Inductive switches on a moving carriage must detect the ends of a robot track and its home position. Each position needs a target on the side of the frame. Three go on each track, 180 a year.

- The switches are M12, with a 4 mm range. Their faces pass 18 mm from the frame's side, and the gap to the target should be 2 mm.
- Two rows of switches run 15 mm apart in height. A target must not be seen by the other row.
- An end switch trips 100 mm before the buffer and must stay tripped through the buffer's 50 mm stroke.
- Fixing: two M5 threads, 210 mm apart, in line with the switch's path. The trip point must be adjustable by ±10 mm.
- Screw heads are 5 mm high and must not trigger the switch.
- No load. Dusty hall.

The switch must see steel without a break for 100 + 50 = 150 mm, so the raised face is 160 mm long. It stands 16 mm off the frame, which leaves the 2 mm gap.

The width is 14 mm. With rows 15 mm apart, that keeps each target in its own lane.

Screws in the face would interrupt it. I therefore mill both ends of a 250 mm bright S235 bar down to ears 6 mm thick. A screw head there ends 11 mm from the frame, 7 mm from the switch and outside its 4 mm range.

Slots in the ears let the bar shift by 12 mm each way, and even then the screw heads clear the raised face. Zinc plating keeps it from rusting.

The part in CadQuery (millimetres):

```python
"""Striker."""

import cadquery as cq

STRIKER_L, STRIKER_W, STRIKER_T, STRIKER_SCREW_X, STRIKER_TRAVEL, STRIKER_FACE_L, STRIKER_EAR_T = 250, 14, 16, 105, 24, 160, 6
CLEAR = {4: 4.5, 5: 5.5, 6: 6.6, 8: 9, 10: 11, 12: 13.5, 16: 17.5, 20: 22}
ON_BASE = (True, True, False)


def make_striker():
    """The switch sees one unbroken face; the screws sit in low ears, out of its range."""
    slots = (
        cq.Workplane("XY")
        .rarray(2 * STRIKER_SCREW_X, 1, 2, 1)
        .slot2D(STRIKER_TRAVEL + CLEAR[5], CLEAR[5])
        .extrude(STRIKER_EAR_T)
    )
    return (
        cq.Workplane("XY")
        .box(STRIKER_L, STRIKER_W, STRIKER_EAR_T, centered=ON_BASE)
        .union(cq.Workplane("XY").box(STRIKER_FACE_L, STRIKER_W, STRIKER_T, centered=ON_BASE))
        .cut(slots)
    )


result = make_striker()
```
